- Takes 630 A from a busbar down to a current transformer, or back up from it on the other side. 20 kA for one second.
- Datum: the first joint bolt and the busbar's underside; the second bolt is 40 further in. Both are M12, the busbar 40 × 10.
- Under the joint lie a voltage tap, reaching 58 in from the datum, and a steel nut plate, reaching 56.
- Transformer terminal: M12, on a 40 × 40 pad, 150 in and 387 down. Its twin is 80 further in and takes the bar from the other side; the two bars mustn't touch.
- The bay is air insulated. Phases stand 165 apart, and about 120 mm of air is wanted between bare parts.
- Four in each lineup, 1200 a year.

The current has to step in and down, so this is a Z of flat copper with two bends. Bar of 40 × 10 continues the busbar's section: 392 mm² with its rounded edges, or 1.6 A/mm² at 630 A. Being 40 wide, it leaves 125 mm of air to the next phase's line. It comes as round-edged stock, which is bent, drilled, and tinned at the joints.

The upright leg stands 80 in from the first bolt. With a 15 mm inside radius, the underside of the joint stays flat up to 60, just past the tap at 58. More than 2 mm nearer, the tap would ride on the bend and hold the joint open.

Holes are 13.5 for M12, and the ends reach 20 past their centres. At the transformer that leaves 40 mm to the opposite bar; if they touched, current would bypass the transformer and go unmetered. Turned round, the same piece fits the other side.

The part in build123d (millimetres):

```python
"""Metering bar. x runs inward and z up; the datum, the first joint bolt at the busbar's underside, lies at x = 160, y = 0, z = 1416."""

from build123d import *

METER_WIDTH = 700
METER_MID = METER_WIDTH / 2
CONE_LONG = 90
BAR_WIDE = 40
BAR_THICK = 10
BUS_CONE_Z = 1325
BUS_Z = BUS_CONE_Z + CONE_LONG + 1
DECK_Z = 803
CT_HIGH = 226
CT_TERMINAL = 40
PALM_X = 160
PALM_PITCH = 40
DROPPER_X = 240
BAR_EDGE = 3
BAR_BEND = 15
PALM_HOLE = 13.5


def window(size, *centres, radius=0):
    with BuildSketch() as sketch:
        with Locations(*(centres or [(0, 0)])):
            RectangleRounded(*size, radius) if radius else Rectangle(*size)
    return sketch.sketch


def rounds(d, *centres):
    with BuildSketch() as sketch:
        with Locations(*(centres or [(0, 0)])):
            Circle(d / 2)
    return sketch.sketch


def pad(sketch, axis, start, end, mode=Mode.ADD):
    """Extrudes a sketch along an axis. Its u and v are y, z along x; x, z along y; x, y along z."""
    low = min(start, end)
    plane = {"x": Plane.YZ.offset(low), "y": Plane.XZ.offset(-low), "z": Plane.XY.offset(low)}[axis]
    extrude(plane * sketch, abs(end - start), dir=[float(axis == a) for a in "xyz"], mode=mode)


def cut(sketch, axis, start, end):
    pad(sketch, axis, start, end, Mode.SUBTRACT)


def right(x, y, z, angle=0):
    return Pos(x, y, z) * Plane.YZ.location * Rot(0, 0, angle)


def bent_bar(wide, thick, edge, radius, line):
    """A flat bar with round edges, bent along a middle line of (x, z) that starts along x."""
    with BuildLine(Plane.XZ) as path:
        FilletPolyline(*line, radius=radius + thick / 2)
    sweep(right(line[0][0], 0, line[0][1]) * window((wide, thick), radius=edge), path.wire())


def metering_bar_line():
    top, foot = BUS_Z - BAR_THICK / 2, DECK_Z + CT_HIGH + BAR_THICK / 2
    return (PALM_X - 20, top), (DROPPER_X, top), (DROPPER_X, foot), (METER_MID - CT_TERMINAL + 20, foot)


with BuildPart() as bar:
    bent_bar(BAR_WIDE, BAR_THICK, BAR_EDGE, BAR_BEND, metering_bar_line())
    cut(rounds(PALM_HOLE, (PALM_X, 0), (PALM_X + PALM_PITCH, 0), (METER_MID - CT_TERMINAL, 0)), "z", DECK_Z, BUS_Z)

result = bar.part
```
